At the nose of a quadcopter we need a shelf for the user's computer or satellite receiver mast. One per aircraft, 6,000 a year.

From the shelf's centre, with the nose to -y:

- Four brackets below, at (±30, ±18), each with two M2.5 threads 7 mm to either side in x. Equipment sits right over these screws.
- Computers mount with M2.5 on 86 x 58 or 58 x 49 mm, long side in x.
- A mast foot has M2.5 screws on a circle anywhere from 22 to 38 mm, with its cable through the middle.
- Two propellers turn above, around (±176.8, -68.8), with 127 mm radius. The shelf must stay outside their circles in plan.
- The aircraft's body begins at y = +36.

Equipment weighs up to 0.6 kg; a hard landing makes that 18 N. It should insulate the electronics standing on it.

Equipment stands directly over the bracket screws, so those must lie flush. Countersinks 5.6 mm across are 1.45 mm deep, and 2 mm sheet just holds them. Phenolic laminate insulates the circuit boards above and is routed flat.

The 86 x 58 mm pattern sets the size: 93 x 65 mm leaves 3.5 mm from hole centre to edge. The rounded front corners then pass the propeller circles by 9 mm in plan, so there is little room to grow.

Eight radial slots, 14 x 3 mm, take two or four evenly spaced mast screws on any circle from 19 to 41 mm, and a 10 mm hole passes the cable. The computer holes are repeated on both sides, so the 58 x 49 mm pattern can face either way.

The slots weaken the middle. With 18 N at the centre of the 60 mm span, 270 N mm act on 27 mm of remaining width: 15 MPa. A 20 mm notch is cut into each side, and on the line between the notches only 14 mm remain. There the 36 mm between the brackets in y makes 162 N mm: 17 MPa, the higher of the two, which is low for this sheet.

The part in CadQuery (millimetres):

```python
"""Platform board."""

import cadquery as cq

SHEET = 2
M25_CLEAR = 2.7
SINK_D = 5.6  # ISO 10642 M2.5
RAIL_X = 30
HANGER_SCREWS = 14
HANGER_MIDDLE_D = 4.5
PLATFORM = (93, 65)
PLATFORM_R = 4
PLATFORM_HANGERS = 36
PLATFORM_NOTCH, PLATFORM_NOTCH_X, PLATFORM_BORE = 20, 26, 10
PLATFORM_SLOT, PLATFORM_SLOT_AT = (14, 3), 15
PLATFORM_HOLES = [(43, 29), (12.5, 29), (40, 24.5), (18, 24.5)]  # M2.5: computer pattern 86 x 58, spare holes that belong to neither pattern, and 58 x 49 facing either way


def both(points):
    """The points and their mirror images across x = 0."""
    return sorted({(s * x, y) for x, y in points for s in (1, -1)})


def quarters(points):
    """The points in all four quarters."""
    return sorted({(x, s * y) for x, y in both(points) for s in (1, -1)})


PLATFORM_HANGER_SPOTS = quarters([(RAIL_X, PLATFORM_HANGERS / 2)])
PLATFORM_SCREWS = [(x + s * HANGER_SCREWS / 2, y) for x, y in PLATFORM_HANGER_SPOTS for s in (-1, 1)]

notches = (
    cq.Workplane("XY")
    .pushPoints(both([(PLATFORM[0] / 2, 0)]))
    .box(PLATFORM[0] - 2 * PLATFORM_NOTCH_X, PLATFORM_NOTCH, SHEET, centered=(True, True, False))
    .edges("|Z")
    .fillet(2 * PLATFORM_R)
)

board = (
    cq.Workplane("XY")
    .box(*PLATFORM, SHEET, centered=(True, True, False))
    .cut(notches)
    .edges("|Z and (<X or >X)")
    .fillet(PLATFORM_R)
)

result = (
    board.faces(">Z")
    .workplane(origin=(0, 0, SHEET))
    .pushPoints([(0, 0)])
    .hole(PLATFORM_BORE)
    .polarArray(PLATFORM_SLOT_AT, 0, 360, 8)
    .slot2D(*PLATFORM_SLOT)
    .cutThruAll()
    .pushPoints(quarters(PLATFORM_HOLES))
    .hole(M25_CLEAR)
    .pushPoints(PLATFORM_HANGER_SPOTS)
    .hole(HANGER_MIDDLE_D)
    .pushPoints(PLATFORM_SCREWS)
    .cskHole(M25_CLEAR, SINK_D, 90)
)
```
